Technicians must see at once where to grasp a plug-in rectifier, so the middle of its front gets a bright piece that feels like metal and keeps its looks under daily handling. It is mounted on a flat steel door, 1.5 mm thick, with two 3.2 mm holes 28 mm either side of centre. From the point midway between them, on the door's front face, the cover above begins 7 mm up and the finger lip below ends 26 mm down. Fronts repeat every 88 mm, and 16 mm is free ahead of the door. The hand pulls with at most 40 N. Plan for 8,000 pieces a year.

Zinc gives the metal feel, takes polish and chrome well, and can be die cast in a hot-chamber machine with thin, even walls. At 8,000 a year the die is justified.

The piece is an open-backed box, 87 x 32.4 mm, with 1.8 mm walls. It leaves 0.3 mm to the covers above and below and 1 mm to the next front. Its face has a lip at the bottom, a slope, where the wall thins to 1.5 mm, and then a hollow about 3 mm deep that the hand can feel. At most it stands 11.6 mm off the door.

The flat back is the parting face, and 1 degree of draft frees the sides. Two cored bosses take 2.9 mm thread-forming screws from behind, so the chromed face stays unbroken. Their holes are 2.75 mm at the mouth, since zinc yields less to the thread than plastic does. A pull at the lip pries the piece about its top edge, 6.7 mm above the screws and 32.4 mm above the bottom edge. At worst, 40 N thus becomes 40 x 32.4 / 6.7 = 193 N, or 97 N on each screw, and threads formed in zinc hold several times that.

CAD program (CadQuery, mm):

```python
"""Handle. x runs to the rear and z up; the point midway between the door's two holes, on its front face, lies at (-6, 0, 66)."""

import cadquery as cq

DOOR_X = -6
FRONT_HALF, WALL, DRAFT = 43.5, 1.8, 1
HANDLE_FACE = ((-17.2, 40.3), (-17.2, 43), (-14.4, 47), (-14.4, 59), (-17.6, 72.7))  # lip, slope and hollow
HANDLE_SCREWS = ((-28, 66), (28, 66))


def rods(x, places, d, length, end_d):
    """Round tapered pins along x, at places (y, z)."""
    pins = [
        cq.Solid.makeCone(d / 2, end_d / 2, length, cq.Vector(x, y, z), cq.Vector(1, 0, 0))
        for y, z in places
    ]
    return cq.Workplane(obj=cq.Compound.makeCompound(pins))


def front_block(face, back, inset=0):
    """The drafted block of a front piece; with an inset, the room inside it."""
    z0, z1 = face[0][1] + inset, face[-1][1] - inset
    line = [(x + inset, z) for x, z in face]
    outline = cq.Sketch().rect(z1 - z0, 2 * (FRONT_HALF - inset)).vertices().fillet(0.8).reset()
    # the two ends of the slope
    bends = cq.selectors.BoxSelector(
        (line[1][0] - 1, -1, line[1][1] - 1),
        (line[2][0] + 1, 1, line[2][1] + 1),
    )
    side = (
        cq.Workplane("XZ", origin=(0, FRONT_HALF + 1, 0))
        .moveTo(*line[0])
        .lineTo(*line[1])
        .lineTo(*line[2])
        .threePointArc(line[3], line[4])
        .lineTo(back, line[4][1])
        .lineTo(back, line[0][1])
        .close()
        .extrude(2 * (FRONT_HALF + 1))
        .edges(bends)
        .fillet(1.5)
    )
    block = (
        cq.Workplane("ZY", origin=(back, 0, (z0 + z1) / 2))
        .placeSketch(outline)
        .extrude(15, taper=DRAFT)
        .intersect(side)
    )
    # the rim: edges that belong to only one of the front faces
    front = [edge for f in block.faces().vals() if f.normalAt().x < -0.5 for edge in f.Edges()]
    rim = [edge for edge in front if sum(edge.isSame(other) for other in front) == 1]
    return block.newObject(rim).fillet(0.5)


def screw_bosses(face, places, pilot=2.4):
    """Cored bosses from the face back to the door, for 2.9 thread-forming screws; pilot is the hole's mouth."""
    return (
        rods(DOOR_X - 13, places, 6.3, 13, 5.8)
        .cut(rods(DOOR_X - 13, places, pilot - 0.5, 13, pilot))
        .intersect(front_block(face, DOOR_X, WALL / 2))
    )


handle = (
    front_block(HANDLE_FACE, DOOR_X)
    .cut(front_block(HANDLE_FACE, DOOR_X, WALL))
    .union(screw_bosses(HANDLE_FACE, HANDLE_SCREWS, 2.75))  # zinc takes a wider hole than plastic
)

result = handle
```
